A thigh cuff's shell is screwed to a flat bracket on a leg frame, and a strap must pass between the two. This part holds them apart at one pair of screws.

- Two M5 screws, 32 mm apart, pass through shell, spacer and bracket.
- The strap is 1.5 mm thick webbing and must slide freely. Its edge runs parallel to the line of the screws, 8.5 mm from it.
- The flat land on the shell is at least 50 mm long along that line.
- Clamping force is about 5 kN a screw and must last. The pair also carries half of a 500 N load on the cuff.
- Worn next to the body, indoors; sweat and disinfectant reach it.
- Quantity: 240 a year.

Webbing 1.5 mm thick needs a little air to slide, so the spacer is 2 mm thick. It is 16 mm wide, which puts its edge 8 mm from the screws and leaves 0.5 mm to the strap. At 46 mm long it stays on the shell's flat land and still gives the joint a broad foot against tipping.

Two screws at 5 kN press on about 680 mm², or 15 MPa. Aluminium 6061-T6 holds that for good, where a plastic spacer would creep and let the screws go slack. One piece with both holes cannot turn into the strap's way.

It is laser-cut from sheet, with 5.5 mm holes and 3 mm corners. Tumbling removes the burrs that would fray the webbing, and anodising protects it from sweat.

CAD program (FreeCAD, mm):

```python
"""Cuff spacer."""

import FreeCAD as App
import Part
from FreeCAD import Vector

CLEAR = {3: 3.4, 4: 4.5, 5: 5.5, 6: 6.6}  # ISO 273 medium
CUFF_PITCH, CUFF_SPACER = 40, (16, 46, 2)  # the cuff is set one pitch nearer the knee for a short thigh
THIGH_SHELL_SCREWS = [(s * CUFF_PITCH, y) for s in (-1, 1) for y in (-16, 16)]


def panel(w, h, z, r):
    """A plate with rounded corners, centred on the origin, from 0 to z."""
    box = Part.makeBox(w, h, z, Vector(-w / 2, -h / 2, 0))
    corners = [e for e in box.Edges if e.BoundBox.ZLength > z / 2]
    return box.makeFillet(r, corners)


def make_cuff_spacer():
    """Two of them leave the straps a way between shell and bracket."""
    spacer = panel(*CUFF_SPACER, 3)
    holes = [
        Part.makeCylinder(CLEAR[5] / 2, CUFF_SPACER[2], Vector(0, y, 0))
        for x, y in THIGH_SHELL_SCREWS if x > 0
    ]
    return spacer.cut(holes)


result = make_cuff_spacer()
Part.show(result)
```
